Needed: 120,000 a year of the main leg section of an outdoor grill, in plain view.
- The top stands upright in a socket 51 mm deep that guides a 28 mm diameter. An M6 screw from above, in a toothed nut knocked into the bore, pulls it up against the socket's end.
- Measured from the top's centre, the lower end is centred 109 mm outward and 553 mm down, and points 15 degrees outward from vertical.
- A 25 mm tube enters the lower end by 70 mm. A blind rivet nut with a 7 mm body joins the two, 9.5 mm from the end, on the side that faces the grill's middle.
- The foot is 140 mm outward of the top and pushes up with 129 N at worst.
- Rain, fat, knocks from shoes.

The socket fixes the outside at 28 mm and the inner tube needs a bore just over 25 mm. A 1.2 mm wall gives 25.6 mm, enough to slide with little rattle.

Bending is worst at the knee: 129 N x 140 mm = 18 Nm, over a section modulus of 649 mm³, makes 28 MPa. Strength is ample, so the choice of steel rests on looks and weather. Stainless 304, polished, has no paint to chip.

One 15 degree bend, 147 mm below the top, brings the end to its place. Its 100 mm radius is about 3.6 diameters, which a mandrel bends without wrinkles. It leaves 134 mm straight at the top, well beyond the socket, and a long straight below for the inner tube.

The 7 mm hole goes through the inner wall only, drilled after bending so that it lies in the bend's plane.

The part in FreeCAD (millimetres):

```python
"""Upper leg."""

import math

import FreeCAD as App
import Part
from FreeCAD import Vector

TUB_Z = 630
TUB_WALL = 3
TUB_FLOOR = 50
LEG_D = 28
LEG_WALL = 1.2
LEG_SPLAY = 15
KNEE_Z = 530
KNEE_R = 100
LEG_TOP = TUB_Z + TUB_FLOOR - TUB_WALL
SHIN = 420
NUT_Z = 9.5
NUT_D = 7
# the upper leg's end, z up the leg
ANKLE = App.Placement(
    Vector(0, 0, KNEE_Z), App.Rotation(Vector(0, 1, 0), -LEG_SPLAY)
) * App.Placement(Vector(0, 0, -SHIN), App.Rotation())
# from there to the rivet nut's axis, z toward the grill's middle
INWARD = App.Placement(Vector(0, 0, NUT_Z), App.Rotation(Vector(0, 1, 0), -90))


def make_upper_leg():
    """About its top end; it splays toward +x."""
    end = App.Placement(Vector(0, 0, -LEG_TOP), App.Rotation()) * ANKLE
    splay = math.radians(LEG_SPLAY)
    knee = KNEE_Z - LEG_TOP
    setback = KNEE_R * math.tan(splay / 2)  # from the knee's corner to the ends of its bend

    bend_start = Vector(0, 0, knee + setback)
    bend_mid = bend_start + Vector(
        KNEE_R * (1 - math.cos(splay / 2)), 0, -KNEE_R * math.sin(splay / 2)
    )
    bend_end = Vector(setback * math.sin(splay), 0, knee - setback * math.cos(splay))
    path = Part.Wire([
        Part.LineSegment(Vector(0, 0, 0), bend_start).toShape(),
        Part.Arc(bend_start, bend_mid, bend_end).toShape(),
        Part.LineSegment(bend_end, end.Base).toShape(),
    ])

    outer = Part.Wire(Part.makeCircle(LEG_D / 2))
    inner = Part.Wire(Part.makeCircle(LEG_D / 2 - LEG_WALL))
    leg = path.makePipeShell([outer], True, False).cut(
        path.makePipeShell([inner], True, False)
    )
    nut_hole = Part.makeCylinder(NUT_D / 2, LEG_D)
    nut_hole.Placement = end * INWARD
    return leg.cut(nut_hole)


result = make_upper_leg()
Part.show(result)
```
